The outer roof of an oven carries four heated zones. Coordinates are (forward from the casing's rear wall, right of its centreline), in mm.

- Zone stems, 12 mm, up to 400 °C: (115.6, -83.4), (174, -94.8), (115, 85), (174, 85)
- Each zone has M3 screws 13 mm before and behind its stem, and a 6.5 mm heater 24 mm to the right. It is clamped through the roof with 400 N, between 5 mm mica strips
- Two M5 pins at (45, -70) and (205, -139) together carry about 100 N from the cover above
- A guard over the right-hand zones has M3 screws at (69.5, 66), (219.5, 66), (69.5, 118) and (219.5, 118)
- Side-wall flanges lie from ±160 to ±179 and end at 242, with 4.1 mm holes at (30, ±171.5) and (220, ±171.5)

Rigid insulation board fills the space below. Make 1,000 a year.

Everything on this roof is placed by its holes, so one flat laser-cut sheet holds all the positions in a single set-up. It is 1.2 mm galvanised steel, 243 x 358 mm. The board below backs it under the pins, and the clamping force passes straight through from mica to mica, so the sheet needs no ribs.

The clearances keep heat out. The 12 mm stems pass 15 mm holes and the 6.5 mm heaters pass 10 mm ones, so neither touches the sheet. The zones' M3 screws have 3.4 mm holes. The pins locate the cover, so theirs are close, at 5.2 mm.

The guard's four holes are 4.2 mm, for pressed-in M3 nuts: the underside is out of reach once the roof is on. Four 4 mm rivets fix the sheet to the side walls.

CAD program (build123d, mm):

```python
"""Oven roof. x runs forward and y to the right; the casing's rear wall is at x = 300, its centreline at y = 270, and the sheet's underside at z = 344."""

import math
from build123d import *

X = Vector(1, 0, 0)
Y = Vector(0, 1, 0)
Z = Vector(0, 0, 1)
SUB = Mode.SUBTRACT
CLEAR = {2.5: 2.9, 3: 3.4, 4: 4.5, 5: 5.5, 6: 6.6}
CLINCH = {3: (4.2, 6.3, 1.5), 4: (5.4, 7.9, 2), 5: (6.4, 8.7, 2), 6: (8.75, 11.1, 4.1)}  # hole, body, height
RIVET_HOLE = 4.1


def polar(r, angle, centre=(0, 0)):
    return centre[0] + r * math.cos(math.radians(angle)), centre[1] + r * math.sin(math.radians(angle))


def at(point, axis=Z, x=None):
    return Plane(Vector(point), x_dir=x, z_dir=axis).location


SHEET = 1.2
LIP = 18
CASING_X, CASING_Y, CASING_TOP = 300, (110, 430), 344
ROOF_Z = CASING_TOP + SHEET
CASING_END = 542
CASING_RIVET_X = (330, 520)
CASING_RIVET_OUT = 11.5
CASING_RIVET_Y = (CASING_Y[0] - CASING_RIVET_OUT, CASING_Y[1] + CASING_RIVET_OUT)
TOWER_AT = (425, 79)
TOWER_YAW = -20
DECK_PINS = ((345, 200), (505, 131))  # the cover rests on both; the second, in a slot of the cover, also sets it sideways
NEEDLE_R = 108
INJECTOR_SWING = (-65, -97)
INJECTORS = [polar(NEEDLE_R, 180 + TOWER_YAW + a, TOWER_AT) for a in INJECTOR_SWING]
DETECTORS = [(x, 355) for x in (415, 474)]
ZONES = INJECTORS + DETECTORS
ZONE_SCREW = 13
CARTRIDGE_Y = 24
SHIELD_X = (DETECTORS[0][0] - 36.5, DETECTORS[1][0] + 36.5)
SHIELD_SCREWS = [(x, y) for x in (SHIELD_X[0] - 9, SHIELD_X[1] + 9) for y in (336, 388)]


def on_z(z, points):
    return [(x, y, z) for x, y in points]


CASING_RIVETS = [(x, y) for x in CASING_RIVET_X for y in CASING_RIVET_Y]
ZONE_FIXINGS = [(x + s * ZONE_SCREW, y) for x, y in ZONES for s in (-1, 1)]
CARTRIDGES = [(x, y + CARTRIDGE_Y) for x, y in ZONES]


def block(x, y, z, mode=Mode.ADD):
    with Locations((min(x), min(y), min(z))):
        Box(*(abs(b - a) for a, b in (x, y, z)), align=Align.MIN, mode=mode)


def pegs(points, axis, d, length, mode=Mode.ADD):
    """Cylinders that start at the points."""
    with Locations(*[at(p, axis) for p in points]):
        Cylinder(d / 2, length, align=(Align.CENTER, Align.CENTER, Align.MIN), mode=mode)


def pierce(points, axis, d, reach=4):
    """Holes through a wall that lies within reach of the points."""
    pegs([Vector(p) - axis * reach for p in points], axis, d, 2 * reach, SUB)


def lip(root, out, up, t, r, leg, width, angle=90):
    """A bend and its flange. root: middle of the inner face's edge where the bend begins; the flange turns from out toward up."""
    plane = Plane(root, x_dir=out, z_dir=out.cross(up))
    bend = lambda radius, a: polar(radius, a - 90, (0, r))
    with BuildSketch(plane, mode=Mode.PRIVATE) as section:
        with BuildLine():
            for radius in (r, r + t):
                ThreePointArc(bend(radius, 0), bend(radius, angle / 2), bend(radius, angle))
            Polyline(bend(r, angle), polar(leg, angle, bend(r, angle)), polar(leg, angle, bend(r + t, angle)), bend(r + t, angle))
            Line(bend(r, 0), bend(r + t, 0))
        make_face()
    extrude(section.sketch, width / 2, both=True)


def sheet(x, y, z, *lips, r=None):
    """A panel of these outer sizes, thin along one axis. A lip is (side, where its tip lies[, (from, to)[, angle]])."""
    size, axes = [list(x), list(y), list(z)], (X, Y, Z)
    n = min(range(3), key=lambda k: size[k][1] - size[k][0])
    t = size[n][1] - size[n][0]
    r = r or t
    for side in {side for side, *_ in lips}:
        size["xyz".index(side[0])][side[1] == "+"] += (r + t) * (-1 if side[1] == "+" else 1)
    block(*size)
    for side, tip, *more in lips:
        k, plus, up = "xyz".index(side[0]), side[1] == "+", tip > size[n][1]
        span = more[0] if more else size[3 - k - n]
        root = axes[k] * size[k][plus] + axes[n] * size[n][up] + axes[3 - k - n] * (sum(span) / 2)
        lip(root, axes[k] * (1 if plus else -1), axes[n] * (1 if up else -1), t, r, abs(tip - size[n][up]) - r, span[1] - span[0], *more[1:])


CASING_SPAN = (CASING_Y[0] - LIP - 1, CASING_Y[1] + LIP + 1)

with BuildPart() as part:
    sheet((CASING_X - SHEET, CASING_END), CASING_SPAN, (CASING_TOP, ROOF_Z))
    pierce(on_z(ROOF_Z, CASING_RIVETS), Z, RIVET_HOLE)
    pierce(on_z(ROOF_Z, ZONES), Z, 15)
    pierce(on_z(ROOF_Z, ZONE_FIXINGS), Z, CLEAR[3])
    pierce(on_z(ROOF_Z, CARTRIDGES), Z, 10)
    pierce(on_z(ROOF_Z, DECK_PINS), Z, 5.2)
    pierce(on_z(ROOF_Z, SHIELD_SCREWS), Z, CLINCH[3][0])

result = part.part
```
